When a vertical motor is bolted to its upright, something must hold it at the right height while the bolts are slack, because that height also sets how far the fan wheel below laps its inlet. The shaft's shoulder has to end up 11.5 mm below the top of the base plate, and the motor's foot, 5 mm thick and 244 mm wide, ends 73.9 mm above that shoulder; the foot lies against the upright's face, 133.35 mm from the shaft axis, and the motor's body reaches 116 mm from the axis. Motor and wheel together weigh 65 kg, and 120 units are built a year.

Height is the one size that matters: 73.9 - 11.5 = 62.4 mm from the base plate to the underside of the motor's foot. With a solid stop of that height, the fitter lowers the motor until it sits and then tightens the bolts, and the wheel's lap on its inlet needs no measuring.

The piece is a plain rectangle of mild steel, 120 mm wide and 6 mm thick, standing on the base plate and flat against the upright. At 6 mm it supports the full 5 mm thickness of the foot and still leaves 133.35 - 6 - 116 = 11 mm to the motor's body. The width keeps the motor from tipping sideways on it.

The load is small: 65 x 9.81 / (120 x 5) = 1.1 MPa on the edge.

Laser cutting gives the height directly, with no machining afterwards. It is welded in and painted with the rest of the motor base.

The model, in build123d:

```python
"""Motor ledge. The motor's foot stands on it: it sets the wheel's lap on its inlet, and carries the motor while its bolts are slack.

Y is up, from the top of the base plate; the upright's face is z = 0, and the motor is on the -Z side.
"""

from build123d import *

SCROLL_Z = 1932
SCROLL_H = 270
SCROLL_TOP = SCROLL_Z + SCROLL_H
FLANGE_GAP = 2.5
WHEEL_Z = 2172
HUB_TOP = 27
MOTOR_Z = WHEEL_Z + HUB_TOP
FOOT_FIRST = 88.9
FOOT_END = 15
MOUNT_T = 6
MOUNT_Z = SCROLL_TOP + FLANGE_GAP + MOUNT_T
LEDGE_W = 120

with BuildPart() as piece:
    Box(LEDGE_W, MOTOR_Z + FOOT_FIRST - FOOT_END - MOUNT_Z, MOUNT_T, align=(Align.CENTER, Align.MIN, Align.MAX))

result = piece.part
```
